Behind a drone's plug-in battery lie its power connections, which must stay dry under a removable cover. Measure from the frame's centre at arm height, with y toward the tail. The battery's nose reaches back to y = 286, 128 mm wide and narrowing to 84, with its underside at z = 60. It drops onto a socket whose 52 × 28 mm shroud stands at y = 262. The socket has M3 threads at x = ±36 at z = 54, and a foam ring round the shroud to be squeezed between z = 52 and 54. Copper conductors stand up to z = 53 at y = 286 to 289. Foam on the frame's plates, at z = 33, is to be squeezed to 2 mm. It lies along y = 240 to 244 and down both sides at x = ±172 to ±176; between x = ±105, foam on a beam at z = 30 is to be squeezed to 5 mm instead. Behind the frame, from y = 287, the cover closes on the foam of a sheet tray, to be squeezed to 2.6 mm; the tray's top lies at z = -30 and rises at 9° from y = 280. Between plates and tray, upright foam closes the frame's rear corners at x = ±167 to ±175; it stands up to z = 37 and back to y = 290, and is to be pressed in by at least 3 mm. A panel with a radar closes the tip at y = 390; it is glued to the cover, and its screws hold the tip down on the tray. The battery's weight is carried elsewhere; sun, spray and a hose are not. 600 a year.

The cover must let the battery plug in through its roof and still keep water off live copper. I mould it in ASA, for the sun, with a 2.5 mm wall; the recess and the exact rim would be hard to form from sheet.

The roof lies at z = 79 and slopes to the tail. A recess follows the plan of the battery's nose and flares upward, so the nose finds its way in. It is open toward the battery, so water has a way out. Its floor lies between z = 54 and 56.5: that leaves 1 mm over the copper and 3.5 mm under the nose.

A 53 × 29 mm opening passes the shroud, and two M3 screws beside it press the floor on the foam ring. They stand outside that ring, so water could creep past bare heads and through their 3.4 mm holes toward the copper. Each head therefore sits on a rubber-faced washer 1 mm thick, rubber down, which closes on the floor and round the thread; with a head of 1.65 mm that leaves 0.85 mm under the nose. The rim runs at z = 35 over the plates' foam, then steps down to the tray's; the step's upright edges, at y = 287 or less, press into the foam at the corners. Walls have 1° of draft, and the edges where the mould shuts lean 3°.

CAD program (build123d, mm):

```python
"""Rear canopy."""

import math
from functools import cache
from build123d import *

CLEAR = {3: 3.4, 4: 4.5, 5: 5.5, 8: 8.5}  # clearance holes for metric screws
DRAFT = 1
SHUT_OFF = 3  # the lean of the open edges of a moulding, along which cavity and core shut on each other
BEAM_H = 60
BEAM_TOP = BEAM_H / 2
PLATE_T = 3
DECK = BEAM_TOP + PLATE_T
WALL, CANOPY_W, CANOPY_STEP, CANOPY_EDGE = 2.5, 176, 286, 5
CANOPY_BLEND = WALL / 2  # the radius in the inside corners of a recess; their outsides have one wall more
TAIL_Y = 390
TAIL_FROM = 239
TAIL_PLAN = [(CANOPY_W, TAIL_FROM, 7), (CANOPY_W, TAIL_Y, 55)]
TAIL_ROOF = [(220, -100), (220, 79), (331, 79, 30), (407, 59), (407, -100)]
DOCK, DOCK_FLOOR, DOCK_SCREWS = [(74, 220), (74, 268, 10), (49, 292, 10)], 54, (36, 262)
TRAY_T = 2
TRAY_BEND = 280
TRAY_SLOPE = 9
GASKET_GAP = 2.6
RIM = DECK + 2
NOTCH = (68, 52)
SHROUD = (52, 28)


def sin(angle):
    return math.sin(math.radians(angle))


def cos(angle):
    return math.cos(math.radians(angle))


def tan(angle):
    return math.tan(math.radians(angle))


def both_sides(points):
    """The right half of an outline, completed by its mirror image."""
    return [*points, *[(-x, y, *r) for x, y, *r in reversed(points)]]


def outline(points, inset=0):
    """A face through corners (x, y) or (x, y, radius), moved inward by inset."""
    spots = [Vector(p[0], p[1]) for p in points]
    if sum(a.cross(b).Z for a, b in zip(spots, spots[1:] + spots[:1])) < 0:
        return outline(points[::-1], inset)
    bends, edges = [], []
    for i, point in enumerate(points):
        come, go = (spots[i] - spots[i - 1]).normalized(), (spots[(i + 1) % len(spots)] - spots[i]).normalized()
        turn = math.atan2(come.cross(go).Z, come.dot(go))
        tip = spots[i] + Vector(-come.Y - go.Y, come.X + go.X) * (inset / (1 + come.dot(go)))
        radius = max(point[2] - inset * math.copysign(1, turn), 0.3) if len(point) > 2 else 0
        reach = radius * math.tan(abs(turn) / 2)
        bends.append((tip - come * reach, come, tip + go * reach))
    for i, (start, come, end) in enumerate(bends):
        if (start - bends[i - 1][2]).length > 1e-6:
            edges.append(Edge.make_line(bends[i - 1][2], start))
        if (end - start).length > 1e-6:
            edges.append(Edge.make_tangent_arc(start, come, end))
    return Face(Wire(edges))


def level(z, points, inset=0):
    return Pos(0, 0, z) * outline(points, inset)


def drafted(points, z0, z1, inset=0, angle=DRAFT):
    """Two sections for a loft that narrows from z0 to z1."""
    return [level(z0, points, inset), level(z1, points, inset + abs(z1 - z0) * tan(angle))]


def facing(point, way=(0, 0, 1)):
    """A place whose z axis points out of a face."""
    return Plane(origin=point, z_dir=way).location


def below(points, z):
    return [facing((x, y, z), (0, 0, -1)) for x, y in points]


def holes(places, d, depth):
    with Locations(*places):
        Cylinder(d / 2, depth, align=(Align.CENTER, Align.CENTER, Align.MAX), mode=Mode.SUBTRACT)


def slab(xs, ys, zs, radius=0, mode=Mode.ADD):
    """A box between pairs of coordinates, with its upright edges rounded."""
    corners = [(x, y, radius)[:3 if radius else 2] for x, y in ((xs[0], ys[0]), (xs[1], ys[0]), (xs[1], ys[1]), (xs[0], ys[1]))]
    extrude(level(min(zs), corners), abs(zs[1] - zs[0]), mode=mode)


def span(width, middle=0):
    return middle - width / 2, middle + width / 2


def tray_z(y):
    """Height of a tray's top where it slopes up toward the canopy's tip."""
    return -BEAM_TOP + (y - TRAY_BEND) * tan(TRAY_SLOPE)


def tip_face(y):
    """The leaning end face of a canopy; its origin lies level with the tray's underside."""
    z = tray_z(y) - TRAY_T
    return Plane(origin=(0, y - (z + BEAM_TOP) * tan(DRAFT), z), x_dir=(-1, 0, 0), z_dir=(0, cos(DRAFT), sin(DRAFT))).location


def canopy_walls(plan, inset):
    return drafted(both_sides(plan), -BEAM_TOP - 20, 140, inset - 20 * tan(DRAFT))


def roof_edges(body):
    """The edge all round where walls and roof meet."""
    edges = [e for f in body.faces() if abs(f.normal_at().Z) < 0.05 for e in f.edges()]
    return [e for e in edges if edges.count(e) == 1 and e.center().Z > 0]


@cache
def under_canopy():
    """What lies below the rim: it runs over the corner plates, then steps down to the tray."""
    y, z = CANOPY_STEP + 1, tray_z(CANOPY_STEP + 1) + GASKET_GAP
    rim = [(100, RIM), (y - (RIM - z) * tan(SHUT_OFF), RIM), (y, z), (480, tray_z(480) + GASKET_GAP), (480, -120), (100, -120)]
    with BuildPart() as under:
        extrude(Plane.YZ * outline(rim), 260, both=True)
    return under.part


def tip_notch(y):
    """The window behind the panel that closes the tip."""
    (width, height), foot = NOTCH, -5
    return tip_face(y) * Pos(0, 0, -6) * outline(both_sides([(width / 2 + (height - foot) * tan(SHUT_OFF), foot), (width / 2, height, 8)]))


def dock_recess(inset):
    """The recess for the battery's nose: it flares, and its rim is bevelled."""
    dock, floor, bevel = both_sides(DOCK), DOCK_FLOOR + WALL - inset, 76 - inset / 2
    with BuildPart() as recess:
        loft([level(floor, dock, -inset), level(bevel, dock, -inset - 4), level(bevel + 6, dock, -inset - 10)], ruled=True)
        for z, radius in ((floor, CANOPY_BLEND + inset), (bevel, CANOPY_EDGE - inset)):
            fillet([e for e in recess.edges() if e.bounding_box().size.Z < 1e-3 and abs(e.center().Z - z) < 1e-3 and e.center().Y > DOCK[0][1]], radius)
    return recess.part


@cache
def tail_body(inset):
    recess = dock_recess(inset)
    with BuildPart() as body:
        loft(canopy_walls(TAIL_PLAN, inset), ruled=True)
        extrude(Plane.YZ * outline(TAIL_ROOF, inset), 200, both=True, mode=Mode.INTERSECT)
        fillet(roof_edges(body), CANOPY_EDGE - inset)
        before = body.part
        add(recess, mode=Mode.SUBTRACT)
        fillet(new_edges(before, recess, combined=body.part), CANOPY_BLEND + WALL - inset)
    return body.part


@cache
def make_rear_canopy():
    with BuildPart() as canopy:
        add(tail_body(0))
        add(tail_body(WALL), mode=Mode.SUBTRACT)
        add(under_canopy(), mode=Mode.SUBTRACT)
        extrude(tip_notch(TAIL_Y), 12, mode=Mode.SUBTRACT)
        slab(span(SHROUD[0] + 1), span(SHROUD[1] + 1, DOCK_SCREWS[1]), (DOCK_FLOOR, DOCK_FLOOR + WALL), 3.5, Mode.SUBTRACT)
        holes(below(both_sides([DOCK_SCREWS]), DOCK_FLOOR), CLEAR[3], WALL)  # a rubber-faced washer, 1 mm thick, seals each under its screw's head
    return canopy.part


result = make_rear_canopy()
```
